Closes the water tank of an outdoor robot and is opened by a wet or gloved hand several times a day. The tank's neck has an M60 x 3 internal thread, 28 mm deep, and a flat rim of 72 mm outside diameter, on which a rubber ring of 53.5 x 70 x 2 mm must be pressed; measured from that rim, the cover around it lies 6.4 mm lower, with a round recess of 126 mm about the neck for the fingers. A pump draws 0.6 litres a minute from the tank, so air must get in while the cap is shut, but rain should not; 100 caps are needed a year.

Grip, seal and air are the three jobs. I turn the cap from acetal, which cuts a clean thread and doesn't swell in water. At 100 a year that needs no mould.

The head is 84 mm across and 12 mm high. Six round notches of 19 mm give wet fingers a hold, and their upper edges are chamfered. They cut in to a radius of 32.5 mm, which still leaves the rubber ring pressed on the inner part of the rim.

Below the head a 55 mm neck, 5 mm long, keeps the ring in place when the cap is off. Then come 13 mm of thread. The plug is bored to 44 mm, which leaves a 5 mm top.

Air enters by a 2 mm hole that runs sideways from the hollow into one of the notches, under the top, where rain doesn't fall straight in. At 10 mL/s the air moves at 3.2 m/s, a loss of only about 15 Pa.

The model, in CadQuery:

```python
"""Filler cap. z points up; z = 0 is the underside of the head, 1.6 mm above the neck's rim when the rubber ring is squeezed by a fifth."""

import cadquery as cq

CAP_D = 84
CAP_H = 12
CAP_CHAMFER = 1.5
NOTCHES = 6
NOTCH_D = 19
CAP_THREAD = (60, 3)

CAP_PLUG_L, CAP_RELIEF = 18, (55, 5)
CAP = [
    (CAP_THREAD[0] / 2 - 2, -CAP_PLUG_L),
    (CAP_THREAD[0] / 2, -CAP_PLUG_L + 2),
    (CAP_THREAD[0] / 2, -CAP_RELIEF[1]),
    (CAP_RELIEF[0] / 2, -CAP_RELIEF[1]),
    (CAP_RELIEF[0] / 2, 0),
    (CAP_D / 2 - 1, 0),
    (CAP_D / 2, 1),
    (CAP_D / 2, CAP_H - CAP_CHAMFER),
    (CAP_D / 2 - CAP_CHAMFER, CAP_H),
    (0, CAP_H),
    (0, CAP_H - 5),
    (44 / 2, CAP_H - 5),
    (44 / 2, -CAP_PLUG_L),
]
CAP_VENT_D, CAP_VENT_Z = 2, 3.5

cap = (
    cq.Workplane("XZ")
    .polyline(CAP)
    .close()
    .revolve(360, (0, 0, 0), (0, 1, 0))
    .faces(">Z")
    .workplane(origin=(0, 0, CAP_H))
    .polarArray(CAP_D / 2, 0, 360, NOTCHES)
    .cskHole(NOTCH_D, NOTCH_D + 2 * CAP_CHAMFER, 90, depth=CAP_H)
)

# breather
vent = cq.Workplane("YZ", origin=(0, 0, CAP_VENT_Z)).circle(CAP_VENT_D / 2).extrude(CAP_D)

result = cap.cut(vent)
```
